Design the inner half of a toy robot's left boot. It closes the boot against an outer half that already holds motor, gearbox, wheel and roller.

Positions in mm: y backward from the hip's axis, z up from the floor, u outward from the seam. This half lies at negative u.

- Axle at (7, 13): a 3.2 journal ending at u = -15, with a collar up to u = -10.5.
- Roller at (-51, 6.5): 13 across, 9 wide, with 3 mm stubs to u = -9.
- Motor at (-34.6, 18.8): its back boss ends at u = -21.0, and its 2 mm shaft turns on to u = -22.3.
- The outer half's 3 mm peg at (-48.9, 20.9) ends at u = 3.3, after passing a gearbox lug whose inner face is at u = 6.3.
- Link dowels, 3 × 12, at (-0.2, 35.3) and (-16.5, 35.3); the links' inner faces are at u = -5.6 and -4.2.
- Ankle post at (-9, 29.5), about 7.7 across.
- The outer half has 4.8 bosses with 1.8 bores at (-49, 32.5) and (11, 30.5).
- Two toe plates already stand in the outer half and lie across the seam, out to u = -11.5: one 13 high at (-65.6, 30), looking up 32°, and one 9.2 high at (-68.7, 12), looking down 10°. Each hooks behind the shell by two tabs, 6 wide and centred on the seam.
- A child leans on the boot: 22 N on the wheel, which is centred on the seam and also borne at u = 15.6.

Make 100,000 a year.

As the closing half, this piece must find six shafts, dowels and pegs at once, so each of their bores has a lead-in. It is an injection-moulded ABS shell, 1.8 mm thick, pulled straight from the seam.

The axle's bore starts at u = -10.7, which leaves the collar 0.2 mm. It is 3.4 mm wide and narrows slightly with its draft. This side takes about 12 N of the 22 N, around 1 MPa on the 3.2 mm journal.

A post reaches across the seam to u = 6.2, 0.1 mm from the gearbox's lug, and takes the outer half's peg in a 3.2 mm bore. With that, the lug is held on both faces. Behind the motor a 7 mm rest stands 0.1 mm off its back boss, so the motor can't slide out of its case. A 3.2 mm hole in the rest lets the shaft turn free.

Screw wells open on this side, where the other leg hides them. A web ties the heel's well to the wall.

The part in build123d (millimetres):

```python
"""Left foot inner. X is the brief's y, Y its z and Z its u."""

import functools
import math
from bisect import bisect
from itertools import accumulate
from typing import NamedTuple
from build123d import *

class Form(NamedTuple):
    """A sculpted body. A row is (station, rim from, rim to, height above the seam, depth below it, fullness at each rim, place of the crown).
    An end is (length over which it closes, fullness, corner radius at each rim)."""

    rows: tuple
    start: tuple
    end: tuple
    along: str = "y"
    fullness_below: float = 0
    shoulders: float = 0
    step: float = 3.5


LIMB_WALL = 1.8
SHELL_DRAFT, RIB_DRAFT, PIN_DRAFT, STRAIGHT_PIN = 2.0, 0.6, 0.55, 5.9
PLAY = 0.2
BOSS_D, PILOT_D, CLEAR_D, WELL_D, WELL_BORE, WELL_FLOOR, SPIGOT = 4.8, 1.8, 2.6, 7.6, 5.0, 1.8, 1.2
TAB_W, TAB_T, TAB_L = 6.0, 1.4, 1.5  # tabs of the trim
HIP = (0, 111)
ANKLE = (-9, 29.5)
LINK_OFFSETS = (7.8, -8.5)
LINK_LEVEL = 109.3
LINK_DROP = (-8, -74)
LINK_PINS = [(HIP[0] + offset, LINK_LEVEL) for offset in LINK_OFFSETS]
ANKLE_PINS = [(y + LINK_DROP[0], z + LINK_DROP[1]) for y, z in LINK_PINS]
SOLE_Z, HEEL_SKID = 1.8, (21.4, 23.2, 0.6, 6)  # the skid: from, to, height above the floor, half width
FOOT = Form(
    rows=(
        (-68, SOLE_Z, 39, 24.5, 24.5, 3.2, 2.5, 0.45),
        (-48, SOLE_Z, 40, 24.5, 24.5, 3.5, 2.7, 0.42),
        (-36, SOLE_Z, 39, 24.2, 24.2, 4.2, 3.2, 0.36),
        (-23, SOLE_Z, 41, 21.5, 21.5, 5, 4.3, 0.27),
        (-12, SOLE_Z, 46, 21.3, 21.3, 5, 4.6, 0.24),
        (1, SOLE_Z, 45, 21.3, 21.3, 5, 4.6, 0.24),
        (14, SOLE_Z, 36, 21.2, 21.2, 5, 4.2, 0.28),
        (24, SOLE_Z, 33, 21, 21, 5, 3.8, 0.32),
    ),
    start=(24, 2.5, 11, 21), end=(9, 2.5, 5, 9), along="x", step=4,
)
PIN_D = 3
LINK_T = 1.2
KNEE_LINK_U = -4.2
ANKLE_LINK_US = (KNEE_LINK_U - LINK_T - PLAY, KNEE_LINK_U)  # the rear one lies under the knee link
LINK_POST_D = 6
LINK_DOWEL = (PIN_D, 12)
FOOT_SCREWS = ((-49, 32.5), (11, 30.5))
FOOT_MOUTH = ((-23, 50), (-20, 39.5, 2), (6, 39.5, 2), (9, 50))


class Inlay(NamedTuple):
    """A red plate that lies across a seam: its middle (y, z), how far it looks up, half its outline, its radii across and along the seam, the depth of its tabs, and its raised frame (half width, half height, windows across, windows along)."""

    centre: tuple
    tilt: float
    half: tuple
    radii: tuple
    tab: float
    frame: tuple


UPPER_TOE_PLATE = Inlay((-65.6, 30), 32, ((0, -6.5), (11.5, -6.3, 1.2), (10.5, 6.3, 1.2), (0, 6.5)), (34, 22), 4.4, (7.3, 3.4, 1, 2))
LOWER_TOE_PLATE = Inlay((-68.7, 12), -10, ((0, -4.6), (11, -4.4, 1.2), (11.5, 4.4, 1.2), (0, 4.6)), (34, 17), 4.2, (7.7, 1.5, 1, 1))
MODULE = 0.5
PINION_TEETH = 10
WHEEL_TEETH = 32
CENTRES = MODULE * (PINION_TEETH + WHEEL_TEETH) / 2
TYRE_D = 26
TYRE_W = 8
AXLE, TRAIN_ANGLE = (7, TYRE_D / 2), 172
AXLE_D = 2.5
JOURNAL_D = 3.2
AXLE_ENDS = (-15, 17)
AXLE_COLLAR = (-10.5, -9.5)
MOTOR_FACE = 6.3
CASE_FLOOR = 7.7
CASE_T = 1.2
COVER_ROOM = (12.8, 17.3)
CASE_MOUNT = (56.5, 0)
ROLLER_D, ROLLER_W, ROLLER_Y, ROLLER_STUB = 13, 9, -51, 3
MOTOR_L = 25
MOTOR_TAIL = (10, 2.3)
MOTOR_SHAFT = (9.4, 38)  # FA-130: before the face, and overall


def sin(degrees):
    return math.sin(math.radians(degrees))


def cos(degrees):
    return math.cos(math.radians(degrees))


def tan(degrees):
    return math.tan(math.radians(degrees))


def row_at(rows, station):
    """The row at a station, on curves that pass through the given rows and never overshoot them."""
    k = min(max(bisect([r[0] for r in rows], station) - 1, 0), len(rows) - 2)
    span = rows[k + 1][0] - rows[k][0]
    t = min(max((station - rows[k][0]) / span, 0), 1)

    def rate(i, j):
        i = min(max(i, 0), len(rows) - 2)
        return (rows[i + 1][j] - rows[i][j]) / (rows[i + 1][0] - rows[i][0])

    def slope(i, j):
        a, b = rate(i - 1, j), rate(i, j)
        return 2 * a * b / (a + b) * span if a * b > 0 else 0

    return [(1 - t) ** 2 * ((1 + 2 * t) * rows[k][j] + t * slope(k, j)) + t * t * ((3 - 2 * t) * rows[k + 1][j] + (t - 1) * slope(k + 1, j)) for j in range(1, 8)]


@functools.cache
def hull(form, side, inset=0.0, seam=0.0):
    """The half of a form above (1) or below (-1) its seam, smaller all round by inset, and reaching past the seam by seam."""
    first, last, under = form.rows[0][0] + inset, form.rows[-1][0] - inset, 2.0

    def profile(station):
        near = [(row_at(form.rows, station + inset * sin(a)), inset * cos(a)) for a in range(-60, 61, 15)]
        inner, outer = (min, max) if inset > 0 else (max, min)
        low, high = outer(r[0] + d for r, d in near), inner(r[1] - d for r, d in near)
        height = inner(r[2 if side > 0 else 3] - d for r, d in near) + under
        for gap, (length, full, *corners) in ((station - first, form.start), (last - station, form.end)):
            height *= (1 - max(1 - max(gap, 0) / (length - inset), 0) ** full) ** (1 / full)
            cut = [r - math.sqrt(max(r * r - max(r - gap, 0) ** 2, 0)) for r in (max(c - inset, 1) for c in corners)]
            low, high = low + cut[0], high - cut[1]
        return station, low, high, max(height, 0.3)

    def section(station, low, high, height):
        *fullness, crown = row_at(form.rows, station)[4:]
        crown = low + crown * (high - low)
        points = []
        for rim, full, turns in zip((low, high), fullness, (range(6), range(6, -1, -1))):
            k = (8 * 0.5 ** (1 / (form.fullness_below if side < 0 and form.fullness_below else full)) - 4) / 3
            for t in (i / 6 for i in turns):
                out, up = ((1 - u) ** 3 + 3 * u * (1 - u) ** 2 + 3 * k * u * u * (1 - u) for u in (t, 1 - t))
                z = height * up - under
                lean = tan(SHELL_DRAFT) * z
                a = crown + (rim - crown - math.copysign(lean, rim - crown)) * out
                s = station - lean * (2 * station - first - last) / (last - first)
                s += form.shoulders * (a / form.rows[-1][2]) ** 2 * max(1 - (last - station) / form.end[0], 0) ** 2
                points.append((s, a, z * side) if form.along == "x" else (a, s, z * side))
        return Wire([Edge.make_spline(points, parameters=list(range(13)))])

    eased = [(1 - cos(180 * (1 - cos(180 * k / 240)) / 2)) / 2 for k in range(241)]
    fine = [profile(first + (last - first) * t) for t in eased]
    run = [0, *accumulate(math.hypot(b[0] - a[0], max(abs(v - u) for u, v in zip(a[1:], b[1:]))) for a, b in zip(fine, fine[1:]))]
    count = round(run[-1] / form.step)
    sections = []
    for reach in (run[-1] * k / count for k in range(count + 1)):
        i = min(bisect(run, reach) - 1, len(run) - 2)
        t = (reach - run[i]) / (run[i + 1] - run[i])
        sections.append(section(*(u + (v - u) * t for u, v in zip(fine[i], fine[i + 1]))))
    skin = max(Shell.make_loft(sections).face().split(Plane.XY.offset(-seam * side), keep=Keep.ALL), key=lambda face: face.area)
    return Solid(Shell([skin, Face(skin.outer_wire())])).fix()


def outline(corners, grow=0.0, z=0.0):
    """A closed wire through corners (x, y) or (x, y, radius), larger all round by grow."""
    points = [Vector(c[0], c[1], z) for c in corners]
    hand = math.copysign(1, sum(a.cross(b).Z for a, b in zip(points, points[1:] + points[:1])))
    bends = []
    for before, here, after, corner in zip(points[-1:] + points[:-1], points, points[1:] + points[:1], corners):
        come, go = (here - before).normalized(), (after - here).normalized()
        turn = math.atan2(come.cross(go).Z, come.dot(go))
        here += (come + go).cross(Vector(0, 0, hand)) * (grow / (1 + come.dot(go)))
        radius = max(corner[2] + grow * hand * math.copysign(1, turn), 0.2) if corner[2:] and corner[2] else 0
        lead = radius * math.tan(abs(turn) / 2)
        bends.append((here - come * lead, here + (go - come).normalized() * radius * (1 / math.cos(turn / 2) - 1), here + go * lead, radius))
    edges = []
    for (begin, middle, finish, radius), following in zip(bends, bends[1:] + bends[:1]):
        edges += [Edge.make_three_point_arc(begin, middle, finish)] if radius else []
        edges.append(Edge.make_line(finish, following[0]))
    return Wire(edges)


def prism(corners, tip, root, draft=RIB_DRAFT, grow=0.0, at=None):
    """An outline drawn along Z. It has its size at the level at (else at its tip), and widens toward its root."""
    slope, at = tan(draft) * math.copysign(1, root - tip), tip if at is None else at
    if not draft:
        return Solid.extrude(Face(outline(corners, grow, tip)), Vector(0, 0, root - tip))
    return Solid.make_loft([outline(corners, grow + slope * (z - at), z) for z in (tip, root)], ruled=True)


def post(place, d, tip, root, draft=RIB_DRAFT):
    """A round boss or core pin along Z: d across at its tip, wider toward its root."""
    base, length = Plane((*place, tip), x_dir=(0.6, 0.8, 0), z_dir=(0, 0, root - tip)), abs(root - tip)
    return Solid.make_cone(d / 2, d / 2 + length * tan(draft), length, base) if draft else Solid.make_cylinder(d / 2, length, base)


def block(x0, x1, y0, y1, z0, z1):
    return Solid.make_box(abs(x1 - x0), abs(y1 - y0), abs(z1 - z0), Plane((min(x0, x1), min(y0, y1), min(z0, z1))))


def rect(x0, x1, y0, y1, radius=0):
    return [(x0, y0, radius), (x1, y0, radius), (x1, y1, radius), (x0, y1, radius)]


def flipped(corners, hand=-1):
    return [(hand * c[0], *c[1:]) for c in corners]


def both(half):
    """A whole outline from its +X half."""
    return [*half, *flipped([c for c in reversed(half) if c[0]])]


def common(first, second):
    """What two solids share."""
    return Compound(first.intersect(second).solids())


def turned(profile, plane=Plane.XY, angle=360):
    """A profile of (radius, height) turned about a plane's normal, starting from its X."""
    section = Face(Wire.make_polygon([plane.from_local_coords((r, 0, z)) for r, z in profile]))
    return Solid.revolve(section, angle, Axis(plane.origin, plane.z_dir))


def hole(place, d, mouth, bottom, lead=0.35, tapered=False):
    """A cored hole along Z with a lead-in at its mouth; a deep one always narrows toward its bottom."""
    plane, depth = Plane((*place, mouth), x_dir=(0.6, 0.8, 0), z_dir=(0, 0, bottom - mouth)), abs(bottom - mouth)
    taper = depth * tan(PIN_DRAFT) if tapered or depth > STRAIGHT_PIN else 0
    return turned([(0, -0.1), (d / 2 + lead + 0.1, -0.1), (d / 2, lead), (d / 2 - taper, depth), (0, depth)], plane)


def peg(place, d, tip, root, lead=0.35, draft=0.0):
    """A peg along Z, d across at its root, with a lead-in at its tip."""
    plane, length = Plane((*place, tip), x_dir=(0.6, 0.8, 0), z_dir=(0, 0, root - tip)), abs(root - tip)
    end = d / 2 - length * tan(draft)
    return turned([(0, 0), (end - lead, 0), (end, lead), (d / 2, length), (0, length)], plane)


def pillars(places, side, d):
    """Screw bosses or wells from the seam to the wall on that side."""
    return [post(place, d, -side, 45 * side) for place in places]


def spigots(places):
    """The collars by which a lower half's wells find the upper half's bosses."""
    return [post(place, WELL_D - 0.5, SPIGOT, -0.5) for place in places]


def screw_ways(places):
    """The boss's socket and the screw's way through the floor of each well."""
    radius = BOSS_D / 2 + 0.12
    profile = [(0, SPIGOT + 0.1), (radius + 0.4, SPIGOT + 0.1), (radius, SPIGOT - 0.3), (radius, 0), (CLEAR_D / 2, 0), (CLEAR_D / 2, -WELL_FLOOR - 0.2), (0, -WELL_FLOOR - 0.2)]
    return [turned(profile, Plane((*place, 0))) for place in places]


def counterbores(places):
    return [post(place, WELL_BORE, -WELL_FLOOR, -45) for place in places]


def pilots(places, depth):
    return [hole(place, PILOT_D, 0, depth) for place in places]


def keepers(seat, half_height, depth):
    """The blocks in a half shell that take a toe plate's tabs; the seat's X is the shell's pull."""
    frame = seat * Location(Plane.YZ)
    return [frame * prism(rect(way * (half_height + 0.3), way * (half_height + TAB_L + 1.3), -depth - TAB_T - 1.5, 3), -1, 25) for way in (1, -1)]


def tab_slots(seat, half_height, depth):
    gap = 0.1
    reaches = ((TAB_L + gap, -depth + gap), (2 * gap, -depth + min(depth - 1.6, 4.2) + gap))
    return [seat * block(-1, TAB_W / 2 + gap, way * (half_height - 1), way * (half_height + out), -depth - TAB_T - gap, top) for way in (1, -1) for out, top in reaches]


ROLLER = (ROLLER_Y, ROLLER_D / 2)


def on_train(along, above=0.0):
    """A place in the gearbox, from the axle toward the motor."""
    return (AXLE[0] + along * cos(TRAIN_ANGLE) + above * sin(TRAIN_ANGLE), AXLE[1] + along * sin(TRAIN_ANGLE) - above * cos(TRAIN_ANGLE))


MOTOR = on_train(4 * CENTRES)
MOTOR_REST, SHAFT_END = MOTOR_FACE - MOTOR_L - MOTOR_TAIL[1] - 0.1, MOTOR_FACE + MOTOR_SHAFT[0]


def inlay_seat(inlay, side=1):
    return Location(Plane((*inlay.centre, 0), x_dir=(0, 0, side), z_dir=(-cos(inlay.tilt), sin(inlay.tilt), 0)))


def inlay_window(inlay, side):
    """The notch that takes a plate, and the slots for its tabs."""
    window = inlay_seat(inlay, -1) * prism(both(inlay.half), 4, -inlay.tab - TAB_T - 1.5, 0, grow=0.15)
    return [window, *tab_slots(inlay_seat(inlay, side), inlay.half[-1][1], inlay.tab)]


def inlay_keepers(inlay, side):
    return keepers(inlay_seat(inlay, side), inlay.half[-1][1], inlay.tab)


def post_face(link_u, side):
    return link_u - PLAY if side < 0 else link_u + LINK_T + PLAY


def link_post(place, link_u, side):
    """A link's lower pivot is a steel dowel, which stands in one of these on each half."""
    return post(place, LINK_POST_D, post_face(link_u, side), 30 * side, 1.2)


def dowel_seat(place, link_u, side, bottom):
    """The bore narrows to the dowel's size at a step, on which its end stops; beyond it the post is cored."""
    step = link_u + LINK_T / 2 + side * (LINK_DOWEL[1] / 2 + 0.1)
    return [hole(place, LINK_DOWEL[0] + 0.1, post_face(link_u, side), step, 0.3, tapered=True), hole(place, LINK_DOWEL[0] - 0.6, step - 0.5 * side, bottom * side, 0.05, tapered=True)]


def reaching(solid, side):
    """What of a post stands across the seam."""
    return common(solid, block(-80, 40, 0, 130, 0.3 * side, -30 * side))


def foot_cuts(side):
    cavity = [prism(FOOT_MOUTH, -side, 30 * side, 1, at=0), post(ANKLE, WELL_D + 0.4, 12 * side, 30 * side, 0)]
    windows = [prism(rect(y - half, y + half, -2, 4.6), side * width, -side, 1) for y, half, width in ((AXLE[0], 10.6, TYRE_W / 2 + 2.2), (ROLLER_Y, 6.8, ROLLER_W / 2 + 0.5))]
    if side > 0:  # the gearbox reaches into the sole
        windows.append(prism(rect(AXLE[0] - 13, AXLE[0] + 6, -2, 5), COVER_ROOM[0] + CASE_T + PLAY, -1, 1))
    return cavity + (counterbores(FOOT_SCREWS) if side < 0 else []), [*windows, *inlay_window(UPPER_TOE_PLATE, side), *inlay_window(LOWER_TOE_PLATE, side)]


def foot_half(side):
    """Bearings for axle and roller, a mount for the gearbox, and the ankle links' pivots."""
    mount, roller_face = on_train(*CASE_MOUNT), side * (ROLLER_W / 2 + 0.6)
    axle_face = COVER_ROOM[0] + CASE_T + PLAY if side > 0 else AXLE_COLLAR[0] - PLAY
    mount_post = post(mount, 4.6, CASE_FLOOR + 0.1, 30) if side > 0 else post(mount, 5.2, MOTOR_FACE - 0.1, -30)
    journal, pivots = AXLE_D if side > 0 else JOURNAL_D, list(zip(ANKLE_PINS, ANKLE_LINK_US))
    fittings = [
        post(AXLE, journal + 3, axle_face, 30 * side),
        prism([(ROLLER_Y - 2.8, -2), (ROLLER_Y + 2.8, -2), (ROLLER_Y + 2.8, ROLLER[1] + 2.8, 2.7), (ROLLER_Y - 2.8, ROLLER[1] + 2.8, 2.7)], roller_face, 30 * side),
        mount_post,
        *(link_post(*pivot, side) for pivot in pivots),
    ]
    if side < 0:  # a rest behind the motor, and a web that joins the heel's screw well to the wall
        fittings += [post(MOTOR, 7, MOTOR_REST, -30, 3), post((FOOT_SCREWS[1][0] + 1.2, FOOT_SCREWS[1][1] + 1.8), 6.4, 1, -30)]
    with BuildPart() as shell:
        add(hull(FOOT, side))
        add(prism(rect(*HEEL_SKID[:3], 6.5, 0.7), side * HEEL_SKID[3], 0, at=0))  # the robot leans back on this, and doesn't tip
        with BuildPart(mode=Mode.SUBTRACT):
            add(hull(FOOT, side, LIMB_WALL, 0.5))
            add([*fittings, *pillars(FOOT_SCREWS, side, BOSS_D if side > 0 else WELL_D)], mode=Mode.SUBTRACT)
            add([*inlay_keepers(UPPER_TOE_PLATE, side), *inlay_keepers(LOWER_TOE_PLATE, side)], mode=Mode.SUBTRACT)
        for cuts in foot_cuts(side):
            add(cuts, mode=Mode.SUBTRACT)
        bores = [hole(AXLE, journal + PLAY, axle_face, AXLE_ENDS[side > 0] + 0.3 * side, tapered=side < 0), hole(ROLLER, ROLLER_STUB + PLAY, roller_face, 14 * side)]
        bores += [bore for pivot in pivots for bore in dowel_seat(*pivot, side, 14.5)]
        if side > 0:
            add([*(reaching(link_post(*pivot, 1), 1) for pivot in pivots), peg(mount, PIN_D, MOTOR_FACE - 3, CASE_FLOOR + 1)])
            bores += pilots(FOOT_SCREWS, 12.5)
        else:
            add([*spigots(FOOT_SCREWS), reaching(mount_post, -1)])
            bores += [*screw_ways(FOOT_SCREWS), hole(mount, PIN_D + PLAY, MOTOR_FACE - 0.1, -21, 0.2)]
            bores.append(hole(MOTOR, 3.2, MOTOR_REST, SHAFT_END - MOTOR_SHAFT[1] - 0.4, 0.2))  # the shaft's rear end turns free in the rest
        add(bores, mode=Mode.SUBTRACT)
    return shell.part


@functools.cache
def make_left_foot_inner():
    return foot_half(-1)


result = make_left_foot_inner()
```
